Under an M4 screw and its spring washer, this clamp presses a meter wire of up to 2.3 mm, or an M4 fork, on a brass terminal, and must neither turn nor come off the screw when slackened. From the screw's axis and the terminal's top face as datums, the terminal is a hexagon 10 mm across flats standing 3 mm above a plastic plinth, a fixed plastic cheek lies 6.5 mm to one side, and the screw has a plain neck 3.5 mm in diameter below its head. Tightening to 1.2 N m loads it with roughly 1500 N, indoors; 60,000 a year are wanted.

A flat washer would let the wire squeeze out sideways, so two edges are turned down past the terminal's flats. They stand 10.6 apart, 0.3 clear of the hexagon on each side, and end 2.8 below its top, 0.2 short of the plinth. With a 2.3 mm wire in place they still reach 0.5 below the seat.

The outside width is 12.6. That leaves 0.2 mm to the cheek, which stops the saddle turning with the screw.

It is 1 mm DC01 steel, blanked and bent in a progressive die and nickel plated. One thickness throughout suits the die. The hole first passes the M4 thread and is then staked in to 3.7 round the 3.5 neck. The thread can no longer pass back, so screw and saddle stay together and the screw lifts the saddle as it is undone.

CAD program (CadQuery, mm):

```python
"""Saddle."""

import cadquery as cq

SADDLE_W, SADDLE_D, SADDLE_H, SADDLE_T, SADDLE_R = 12.6, 10, 3.8, 1, 0.7
STAKED_D, STAKE_RING = 3.7, 4.7  # the saddle's hole, closed in round the neck
STANDING = (True, True, False)


def saddle_blank(hole):
    foot = cq.Workplane("XY", origin=(0, 0, SADDLE_T - SADDLE_H))
    inside = (
        foot.box(SADDLE_W - 2 * SADDLE_T, SADDLE_D, SADDLE_H - SADDLE_T, centered=STANDING)
        .edges("|Y and >Z")
        .fillet(SADDLE_R)
    )
    return (
        foot.box(SADDLE_W, SADDLE_D, SADDLE_H, centered=STANDING)
        .edges("|Y and >Z")
        .fillet(SADDLE_R + SADDLE_T)
        .cut(inside)
        .faces(">Z")
        .workplane(origin=(0, 0, 0))
        .hole(hole)
    )


ring = cq.Workplane("XY").circle(STAKE_RING / 2).extrude(SADDLE_T / 2)
saddle = saddle_blank(STAKED_D).cut(ring)

result = saddle
```
